While a mask aligner's mercury lamp burns, the operator centres it from outside, and this part must shift the lamp's carrier ±3 mm along its own axis, 1 mm for each turn of a knob. Measured from the outer face of the lamp house's 8 mm front plate, it runs inward through a 6.1 mm hole, between two collars of 6.05 mm bore, each fixed on it by an M3 set screw, that bear on the plate's faces, into an M6 hole in the aluminium carrier that starts 20 mm in at mid-travel and is 22 mm deep; outward it passes an 8 mm hole in a heat shield 19 mm out and takes a knob, locked by an M3 set screw, with an M6 bush from 22 to 32 mm. Only fingers load it, since the carrier runs on rods of its own; the house may reach 100 °C before its cut-out trips, and 60 parts are needed a year.

Two collars already keep the screw in place, so it needs no shoulder and can be one diameter throughout. I cut it from bright 6 mm stainless 304 rod and thread each end with a die. The collars slip on over the ends, and nothing has to be turned. The steel does not rust in the warm lamp house.

It is 69 mm long: 37 mm inward and 32 mm outward, to the end of the knob's bush. The inner M6 thread runs from 16 to 37 mm. With the carrier drawn fully forward its face lies at 17 mm, still on the thread, and the screw's tip keeps 2 mm from the bottom of the hole. Pushed fully back, the carrier still holds 14 mm of thread.

The outer thread starts at 21 mm, just before the knob. The 37 mm between the threads stay smooth, to turn in the plate and carry the collars. Chamfers of 0.5 mm help both ends into their threads.

CAD program (CadQuery, mm):

```python
"""Centring screw."""

import cadquery as cq

CENTRING_SCREW_Z = (-37, 32)

d = 6
zs = CENTRING_SCREW_Z

result = (
    cq.Workplane("XY", origin=(0, 0, zs[0]))
    .circle(d / 2)
    .extrude(zs[1] - zs[0])
    .edges("%CIRCLE")
    .chamfer(0.5)
)
```
